A floor scrubber dries the floor with a curved rubber blade, 3 mm thick. The blade hangs on the inner side of an upright steel wall, which is rolled to an inner radius of 588 mm, spans 94.2° and is 18.6 mm high under a top plate. This part clamps the blade to the wall.

Six M6 button screws go through part, blade and wall, 9 mm above the wall's lower edge, at 9°, 27° and 45° on either side of the middle. Below that edge the blade must bend freely over 24 mm; it presses on the floor with some 25 N in all. Mechanics take it off at each blade change. It runs in dirty water with detergent. We need 150 a year.

Screws alone would pinch the rubber at six points, 183 mm apart, and let it pucker between them. A continuous strip spreads their grip.

I laser-cut it with its holes from 1.52 mm stainless 304 and roll it to an outer radius of 585 mm, the blade's inner face. The load is small, so thin sheet is enough and follows the curve closely. Stainless needs no coating that a screwdriver or grit would scratch off.

The strip is 18 mm high. Its lower edge lines up with the wall's, so the rubber is held equally on both faces and bends from one line; its top clears the plate above by 0.6 mm. It spans 92.2°, which leaves 11 mm beyond the last screws and keeps its ends inside the wall's. The holes are 6.6 mm.

The model, in FreeCAD:

```python
"""Front band.

z is up; the origin lies on the arc's axis, 64 mm below the wall's lower edge, and +y points at the strip's middle."""

import FreeCAD as App
import Part
from FreeCAD import Vector

T6 = 6.35
T3 = 3.04
T1 = 1.52
CLEAR = {3: 3.4, 4: 4.5, 5: 5.5, 6: 6.6, 8: 9, 10: 11}  # ISO 273 clearance holes
REAR = Vector(0, 1, 0)
TOWER_FOOT = -87.5
SQUEEGEE_LIFT = (0, 10, 182)
FRONT_R = 588
BEAM_ARC = 94.2
BLADE_Z = 40
BLADE_FREE = 24
FRONT_BLADE_T = 3
WALL_Z = BLADE_Z + BLADE_FREE
ROLL_GAP = 2.5
CARRIER_Z = SQUEEGEE_LIFT[2] + TOWER_FOOT - ROLL_GAP - T6
BEAM_Z = CARRIER_Z - T3
BLADE_SCREW_Z = 73
BLADE_SCREWS = [-45 + 18 * k for k in range(6)]  # degrees from the middle


def facing(point, way):
    """A place at the point, with its z axis along way."""
    return App.Placement(point, App.Rotation(Vector(0, 0, 1), way))


def band(radius, thickness, z0, z1, arc, middle=90):
    """A strip rolled about the z axis, arc degrees long, with its middle in that direction."""
    profile = Part.Face(Part.makePolygon([
        Vector(radius, 0, z0),
        Vector(radius, 0, z1),
        Vector(radius + thickness, 0, z1),
        Vector(radius + thickness, 0, z0),
        Vector(radius, 0, z0),
    ]))
    profile.rotate(Vector(0, 0, 0), Vector(0, 0, 1), middle - arc / 2)
    return profile.revolve(Vector(0, 0, 0), Vector(0, 0, 1), arc)


def bores(part, table, depth=12):
    """Cuts the holes of a table (place, diameter) through one wall of the part."""
    return part.cut([
        Part.makeCylinder(d / 2, depth + 10, Vector(0, 0, -depth)).transformed(place.toMatrix())
        for place, d in table
    ])


def on_arc(radius, degrees, z=0):
    """A place on a circle about the z axis, so many degrees from +y, facing outward."""
    turn = App.Placement(Vector(0, 0, 0), App.Rotation(Vector(0, 0, 1), degrees))
    return turn * facing(Vector(0, radius, z), REAR)


def blade_holes(part, radius, diameter):
    """Cuts the row of blade screw holes in the part."""
    return bores(part, [(on_arc(radius, angle, BLADE_SCREW_Z), diameter) for angle in BLADE_SCREWS])


strip = band(FRONT_R - FRONT_BLADE_T - T1, T1, WALL_Z, BEAM_Z - 0.6, BEAM_ARC - 2)
strip = blade_holes(strip, FRONT_R, CLEAR[6])

result = strip
Part.show(result)
```
